Design the gear that picks up the steering angle of a drive wheel from the fixed steering ring and turns an encoder shaft. It carries no more than the encoder's drag, at up to 60 rpm.

Heights are from the shaft's collar, on which the gear sits. The ring has 90 teeth of module 3, 20° pressure angle, thinned by 0.15 mm, standing from 4 to 22 mm up. Centres are 168 mm, so the gear has 22 teeth. The shaft's seat is 19.98 in diameter and 13.5 high, with a 6 mm key. A disc 42 across is screwed down on top and has to clamp the gear.

At one end of travel a limit plate under the ring sweeps past, from -1 to 4 mm high, and comes within 22 mm of the shaft's centre. The gear runs in the open, in dusty and sometimes damp air. We build 600 units a year with one each.

The limit plate decides the shape. Teeth of 72 mm over the tips would hit it, so they start 5 mm up, 1 mm above it, on a hub of 32 mm that passes it with 6 mm to spare.

The tooth face is 9 mm wide. With only an encoder to turn, strength doesn't ask for more, and the whole face lies within the ring's 18 mm. The gear is 14 mm long in all, 0.5 more than the shaft's seat, so the disc clamps it against the collar.

It is turned from C45, broached for the 6 mm key and hobbed. The teeth stay unhardened at this load, and zinc plating keeps rust off in the open. Each tooth is 0.15 mm thinner than nominal. With the ring's own allowance that leaves 0.3 mm of backlash, about 0.13° of steering, which the angle reading has to accept.

The part in CadQuery (millimetres):

```python
"""Feedback gear."""

import math
import cadquery as cq

LEAD = 0.5  # lead-in chamfer
KEYWAY = {5: (3, 2.3), 6: (3.5, 2.8)}  # DIN 6885: depth in shaft and hub
STEER_M = 3
PINION_TEETH = 22
STEER_BACKLASH = 0.15
FEEDBACK_W = 9
GEAR_BORE = 20
GEAR_HUB_D = 32
FEEDBACK_HUB_L = 5
FEEDBACK_L = FEEDBACK_HUB_L + FEEDBACK_W


def polar(r, angle):
    return r * math.cos(math.radians(angle)), r * math.sin(math.radians(angle))


def hub_keyway(bore, width):
    # drawn with sharp corners; the broach rounds them to DIN 6885
    return cq.Workplane("XY").box(bore / 2 + KEYWAY[width][1], width, 200, centered=(False, True, True))


def tip_d(module, teeth):
    return module * (teeth + 2)


def teeth_outline(module, teeth, backlash):
    """Involute teeth of 20 degrees, the first on +x."""
    # drawn with sharp roots; the hob's tips round them at 0.38 of the module
    pitch, angle = module * teeth / 2, math.radians(20)
    base = pitch * math.cos(angle)
    tip, root = pitch + module, pitch - 1.25 * module
    thick = module * math.pi / 2 - backlash

    def involute(a):
        return math.tan(a) - a

    def half(r):
        return math.degrees(thick / 2 / pitch + involute(angle) - involute(math.acos(min(base / r, 1))))

    foot = max(base, root)
    radii = [foot + (tip - foot) * (k / 4) ** 1.5 for k in range(5)]
    outline = cq.Workplane("XY").moveTo(*polar(root, -half(foot)))
    for middle in (k * 360 / teeth for k in range(teeth)):
        rise = [polar(r, middle - half(r)) for r in radii]
        fall = [polar(r, middle + half(r)) for r in reversed(radii)]
        outline = (
            outline.lineTo(*rise[0])
            .threePointArc(rise[1], rise[2])
            .threePointArc(rise[3], rise[4])
            .threePointArc(polar(tip, middle), fall[0])
            .threePointArc(fall[1], fall[2])
            .threePointArc(fall[3], fall[4])
            .lineTo(*polar(root, middle + half(foot)))
            .threePointArc(polar(root, middle + 180 / teeth), polar(root, middle + 360 / teeth - half(foot)))
        )
    return outline.close()


hub = FEEDBACK_HUB_L
length = FEEDBACK_L

tip = tip_d(STEER_M, PINION_TEETH)
bore_r, hub_r, tip_r = GEAR_BORE / 2, GEAR_HUB_D / 2, tip / 2

blank = (
    cq.Workplane("XZ")
    .polyline([
        (bore_r + LEAD, 0),
        (hub_r - LEAD, 0),
        (hub_r, LEAD),
        (hub_r, hub),
        (tip_r - LEAD, hub),
        (tip_r, hub + LEAD),
        (tip_r, length - LEAD),
        (tip_r - LEAD, length),
        (bore_r + LEAD, length),
        (bore_r, length - LEAD),
        (bore_r, LEAD),
    ])
    .close()
    .revolve(360, (0, 0, 0), (0, 1, 0))
)

gear = (
    blank
    .cut(hub_keyway(GEAR_BORE, 6))
    .intersect(teeth_outline(STEER_M, PINION_TEETH, STEER_BACKLASH).extrude(length))
)

result = gear
```
